A deck's hinge axle, 20 mm thick, is held between two upright posts of stainless square tube, 40 mm with 3 mm walls. On each side an M10 bolt passes straight through the post and pulls the axle's end against its inner face with about 15 kN, while the deck pushes sideways with up to 5 kN. Something in each post must keep it from being crushed, 80 times a year, on a machine that is hosed down.

A hollow post can't take 15 kN across its thin walls, so the clamping force needs a solid way from the bolt's head to the axle. A short tube through the post gives it: 40 mm long, flush with both faces.

The bore is 11 mm, for an M10 bolt. With a 3.5 mm wall the outside is 18 mm, which still lies wholly under the 20 mm axle. The wall's section of 159 mm² carries 15,000 / 159 = 94 MPa, well below the 205 at which 304 yields. The ring right under the bolt's head is smaller: the head is only sure to bear on 14.63 mm, which leaves 73 mm² round the bore and 15,000 / 73 = 205 MPa, with nothing in hand. So an M10 washer, 20 mm across and 2 mm thick, must go under each head. It spreads the force over the sleeve's whole end, back to 94 MPa, and an M10 x 55 bolt still reaches 13 mm into the axle.

The outside helps with the side load too. If one 3 mm post wall took all 5 kN, it would see 5,000 / (18 × 3) = 93 MPa, against 167 on a bare bolt. The piece is sawn from 304 tube and welded at both ends, which also closes the post to water. Both welds are then ground flush, because the axle's end and the washer lie over the seams.

The part in CadQuery (millimetres):

```python
"""Post sleeve."""

import cadquery as cq

POST = 40

POST_SLEEVE_D = 18
POST_SLEEVE_WALL = 3.5

# keeps the hinge bolt from crushing the post
result = (
    cq.Workplane("XY")
    .workplane(offset=-POST / 2)
    .circle(POST_SLEEVE_D / 2)
    .circle(POST_SLEEVE_D / 2 - POST_SLEEVE_WALL)
    .extrude(POST)
)
```
